- Carries the keypad, display and controls of a lamp supply, and backs the keys against a 5 N push.
- Positions are from the plate's middle, depths from its outer face.
- Seat: a recess 245 x 131 mm, corner radius 3.5, with M4 threads at (±115.75, ±50.75).
- A flat keypad is bonded over the whole face but for the rocker's frame and the corner screws, so nothing may stand proud under it. Its connector needs 28 x 12 mm at (-70, -42).
- Snap-in rocker: body 26 x 26 mm at (92, 29.5), barbs made for a 2.5 mm wall.
- Two potentiometers with 6.35 mm bushes at (-1, -58.5) and (26, -58.5).
- Display board 8 mm behind the face, M3 screws at (±41, ±31). Its digits, 58.4 x 19 mm about (-3.5, 0), come flush with the face.
- 3 mm lamps on that board shine through at (-24, -19), (3, -19), (30, -19), and at y = 21, x = -26.4, -11.1, 4.1 and 19.4. Each of these last four lights a keypad legend 11 x 5 mm, 1 mm in front of the face.
- Inside earth stud, M4, at (80, -35).
- 200 a year.

The rocker's barbs fix the thickness at 2.5 mm, which also makes a stiff back for the keys. A flat plate with many openings is laser work: no tool, and any outline. I take 5052-H32, black anodised. The film insulates, and the rocker switches the mains, so an earth stud on a plate anodised all over is not a safe bond. Before anodising, a 10 mm circle round the stud hole is therefore masked on the inner face, so that the earth nut, 7 mm across flats, bears on bare metal.

The plate is 244.4 x 130.4 mm and so has 0.3 mm of play all round in its seat. The corner holes are countersunk to 7.5 mm, and the heads lie flush with the face.

The rocker opening is 26.3 mm square. The digits get a 60 x 20.5 mm window, so they can come up flush. The lamps end behind the plate, so each of the lower three needs only a 4.5 mm hole for its light. For the upper four such a hole is too small: it would light only about 6.5 mm of a legend's 11 mm. They have openings of 11 x 5 mm, as large as the legends, with 4.2 mm of plate left between them. Standoffs for the display board and the earth stud are pressed into 4.2 and 4 mm holes, which leaves no screw heads under the keypad. The potentiometer bushes pass through 6.6 mm holes.

The model, in OpenSCAD:

```openscad
// Front plate.

$fn = 96;
eps = 0.01;

CLEAR_4 = 4.5;
CLEAR_6 = 6.6;
SUNK_HEAD = 7.5;
STANDOFF_D = 4.2;
STUD_D = 4;

function corners(wide, high, at = [0, 0]) =
    [for (i = [-1, 1], j = [-1, 1]) [at[0] + i * wide / 2, at[1] + j * high / 2]];

PANEL_SCREWS = corners(231.5, 101.5);
FRONT_EARTH = [80, -35];  // inner face masked 10 mm round it, left bare for the earth nut
PLATE = [244.4, 130.4, 3.5];  // width, height, corner radius
PLATE_T = 2.5;
MODE_PITCH = 27;
MODE_X = -1;
MODE_Y = -23;
POWER_X = 92;
MODE_KEYS = [for (i = [-1, 0, 1]) [MODE_X + i * MODE_PITCH, MODE_Y]];
LAMP_OFFSET = 4;
MODE_LAMPS = [for (p = MODE_KEYS) [p[0] + LAMP_OFFSET, p[1] + LAMP_OFFSET]];
DISPLAY_AT = [-3.5, 0];
DIGIT_PITCH = 15.24;
DIGITS = [for (i = [0:3]) [DISPLAY_AT[0] + (i - 1.5) * DIGIT_PITCH, DISPLAY_AT[1]]];
DISPLAY_CUT = [60, 20.5];
STATUS_LAMPS = [for (p = DIGITS) [p[0], 21]];
LEGEND = [11, 5];  // on the keypad, one lit by each status lamp
POT_Y = -58.5;
POTS = [for (i = [1, 2]) [MODE_KEYS[i][0], POT_Y]];
ROCKER_AT = [POWER_X, 29.5];
ROCKER_BODY = [26, 26];
DISPLAY_POSTS = corners(82, 62);
TAIL_AT = [-70, -42];
TAIL_SLOT = [28, 12];

module rounded_rectangle(wide, high, r) {
    offset(r = r)
        square([wide - 2 * r, high - 2 * r], center = true);
}

module holes(d, points) {
    for (p = points)
        translate(p)
            circle(d = d);
}

module countersunk_hole() {
    translate([0, 0, -PLATE_T - eps])
        cylinder(h = PLATE_T + 2 * eps, d = CLEAR_4);
    // 90 degree countersink
    translate([0, 0, -SUNK_HEAD / 2])
        cylinder(h = SUNK_HEAD / 2 + eps, r1 = 0, r2 = SUNK_HEAD / 2 + eps);
}

// The plate, with the 2D children as its openings.
module plate() {
    difference() {
        translate([0, 0, -PLATE_T])
            linear_extrude(height = PLATE_T)
                difference() {
                    rounded_rectangle(PLATE[0], PLATE[1], PLATE[2]);
                    children();
                }
        for (p = PANEL_SCREWS)
            translate(p)
                countersunk_hole();
    }
}

// The openings for rocker and potentiometers.
module control_holes(rocker, play) {
    translate(ROCKER_AT)
        rounded_rectangle(rocker[0] + play, rocker[1] + play, 1);
    holes(CLEAR_6, POTS);
}

module cuts() {
    control_holes(ROCKER_BODY, 0.3);
    translate(DISPLAY_AT)
        rounded_rectangle(DISPLAY_CUT[0], DISPLAY_CUT[1], 1);
    translate(TAIL_AT)
        rounded_rectangle(TAIL_SLOT[0], TAIL_SLOT[1], 1);
    for (p = STATUS_LAMPS)
        translate(p)
            rounded_rectangle(LEGEND[0], LEGEND[1], 1);
    holes(CLEAR_4, MODE_LAMPS);
    holes(STANDOFF_D, DISPLAY_POSTS);
    holes(STUD_D, [FRONT_EARTH]);
}

plate() cuts();
```
